Design the fixed core of a small outrunner motor: it holds the stator and both bearings and screws to the aircraft's arm. Heights are from the mounting face, on the motor axis.

- Four M3 screws come from below on a 19 mm circle and reach 4 mm past the face.
- The stator has a 13 mm bore, spans 7.5 to 14 mm, and is bonded on. Its wiring hangs down to 4.8 mm, above the screws.
- Two 5 x 11 x 5 mm bearings sit at 3 to 8 and 11.5 to 16.5 mm. Their inner rings are 6.9 mm across.
- The bell spins above 17.2 mm. Its skirt, of 15.5 mm inner radius, comes down to 5 mm.
- The motor leads leave to one side, midway between two screws, 7 mm wide, from 9 mm radius outward.

The propeller pulls up with 27 N, and the reaction torque is 0.38 N m. We make 1,600 a year.

Both bearings and the stator must share one axis, which points to turning. I take 6061-T6 bar, which is light and carries the stator's heat down to the foot.

The foot is 4 mm thick. The screws use all of it as thread and end flush, 0.8 mm under the wiring. Four milled legs, 6.4 mm wide, reach the screw circle and leave 1.7 mm of metal outside each thread. Between the legs the foot is cut back to about 8.2 mm radius, so the leads pass. Fillets of 2.2 mm ease the inner corners.

Above it a 15 mm neck gives the stator a shoulder at 7.5 mm. The tube is 12.96 mm across, which leaves 0.02 mm a side for adhesive.

The bearing seats are bored to 10.99 mm for a light press, with about 1 mm of wall round the upper one and 2 mm round the lower. Between them a step of 9.6 mm bore stops the outer rings and stays clear of the inner ones. The propeller's pull goes from the lower bearing into this step.

The part in OpenSCAD (millimetres):

```openscad
// Motor base.

$fn = 96;
eps = 0.01;

MOTOR_PCD = 19;  // four M3 on a 19 circle
FOOT_T = 4;
FOOT_BOSS_R = 3.2;
FOOT_WAIST = 8.2;
FOOT_FILLET = 2.2;
NECK_D = 15;
TUBE_D = 12.96;
TUBE_TOP = 16.5;
STEP_D = 9.6;
BEARING_D = 11;
BEARING_W = 5;
LOWER_BEARING_Z = 3;
BEARING_SEAT_D = BEARING_D - 0.01;  // N7
UPPER_BEARING_Z = TUBE_TOP - BEARING_W;
STATOR_Z = 7.5;
CHAMFER = 0.3;
MOTOR_HOLE_R = 1.5;

seat = BEARING_SEAT_D / 2;
step = STEP_D / 2;

module foot() {
    linear_extrude(FOOT_T)
        offset(r = -FOOT_FILLET) offset(delta = FOOT_FILLET) {
            for (a = [45:90:315])
                rotate(a) hull() {
                    circle(FOOT_BOSS_R);
                    translate([MOTOR_PCD / 2, 0]) circle(FOOT_BOSS_R);
                }
            circle(FOOT_WAIST);
        }
}

module tube() {
    rotate_extrude()
        polygon([
            [0, FOOT_T - eps],
            [NECK_D / 2, FOOT_T - eps],
            [NECK_D / 2, STATOR_Z],
            [TUBE_D / 2, STATOR_Z],
            [TUBE_D / 2, TUBE_TOP - CHAMFER],
            [TUBE_D / 2 - CHAMFER, TUBE_TOP],
            [0, TUBE_TOP]
        ]);
}

// two bearing seats with a step between them
module bore() {
    rotate_extrude()
        polygon([
            [0, -eps],
            [seat + CHAMFER, -eps],
            [seat + CHAMFER, 0],
            [seat, CHAMFER],
            [seat, LOWER_BEARING_Z + BEARING_W],
            [step, LOWER_BEARING_Z + BEARING_W],
            [step, UPPER_BEARING_Z],
            [seat, UPPER_BEARING_Z],
            [seat, TUBE_TOP - CHAMFER],
            [seat + CHAMFER, TUBE_TOP],
            [seat + CHAMFER, TUBE_TOP + eps],
            [0, TUBE_TOP + eps]
        ]);
}

module motor_holes() {
    for (a = [45:90:315])
        rotate(a) translate([MOTOR_PCD / 2, 0, -eps])
            cylinder(r = MOTOR_HOLE_R, h = FOOT_T + 2 * eps);
}

difference() {
    union() {
        foot();
        tube();
    }
    bore();
    motor_holes();
}
```
